A gear wheel on the end of a pump's crankshaft must be held against its shoulder while the helical teeth pull on it with up to 2.3 kN along the shaft, in an oil-splashed box. The wheel's hub has a 78 mm bore with a 1 mm chamfer, and its end face, the datum, lies at the bottom of a recess 102 mm across and 7 mm deep; the shaft stops 1 mm below that face and has two M10 holes, 18 mm deep, 20 mm to either side of its centre. The box's cover is 31 mm above the datum, and 300 pumps a year need one each.

A flat disc does this job: 100 mm across, 10 mm thick, with two 11 mm holes 40 mm apart. It enters the 102 mm recess with 1 mm to spare all round and bears on the hub from 80 to 100 mm. The shaft ends 1 mm lower, so the screws clamp the wheel and not the shaft's end.

Thrust puts about 1.2 kN on each screw, and 2.3 kN over 2,830 mm² of hub is under 1 MPa. Structural steel S355 is ample for that.

The outline and both holes are laser cut from plate in one pass, and tumbling takes off the burrs. Nothing needs machining, since the rolled faces are flat enough to clamp with.

The part in FreeCAD (millimetres):

```python
"""Retaining plate."""

import FreeCAD as App
import Part
from FreeCAD import Vector

CLEAR = {6: 6.6, 10: 11, 16: 17.5}
PLATE_D, PLATE_T, PLATE_SCREWS = 100, 10, (-20, 20)

plate = Part.makeCylinder(PLATE_D / 2, PLATE_T)
holes = [
    Part.makeCylinder(CLEAR[10] / 2, PLATE_T + 2, Vector(0, y, -1))
    for y in PLATE_SCREWS
]

result = plate.cut(holes)
Part.show(result)
```
